The gas manifold of a barbecue is a steel tube, 20 x 15 mm with 2 mm walls, and one of its ends is still open. The part wanted closes that end gas-tight at 150 mbar and also fastens the tube to the cart, so that a pull on the hose doesn't reach the valve seals. A hanger plate 1.2 mm thick lies against its outer face, with two 5.5 mm holes 18 and 38 mm from the tube's middle, in line with the tube's 15 mm side. M4 x 8 screws come from the hanger's side, and no nut can be reached behind them. The hose spigot's tip stands 40 mm from the tube's centre line, and the hose may tug it with 50 N in any direction. We need 50,000 a year.

One plate does both jobs: it is the tube's end cap, extended to take the screws. It is 2 mm S235 steel like the tube's wall, so the two weld evenly by TIG, and it is powder-coated with the manifold.

The plate is 24 mm wide and overlaps the tube by 2 mm on three sides, which leaves a step for the weld. It is 54.5 mm long, with 4 mm corners.

Because no nut can be reached, both holes are tapped M4; 2 mm holds nearly three threads. The hanger's larger holes take up the welding error. The first screw's tip stands 8.5 mm clear of the tube.

A sideways tug is the worst. It bends the plate at the first hole with 50 x 18 = 900 Nmm, or 68 MPa, and twists it with 50 x 40 = 2,000 Nmm, or about 75 MPa in shear. Together that is about 150 MPa, against a yield of 235.

The part in CadQuery (millimetres):

```python
"""Manifold lug. Closes the manifold beside the spigot, and leads the hose's pull past the valves."""

import cadquery as cq

PIPE = 15
PIPE_W = 20
PIPE_WALL = 2
LUG_SCREWS = (18, 38)

LUG_SPOTS = [(0, at) for at in LUG_SCREWS]

LUG_LENGTH = LUG_SCREWS[1] + PIPE / 2 + 9

result = (
    cq.Workplane("XY")
    .center(0, -PIPE / 2 - 2 + LUG_LENGTH / 2)
    .rect(PIPE_W + 4, LUG_LENGTH)
    .extrude(PIPE_WALL)
    .edges("|Z")
    .fillet(4)
    .cut(cq.Workplane("XY").pushPoints(LUG_SPOTS).circle(4 / 2).extrude(PIPE_WALL))  # M4
)
```
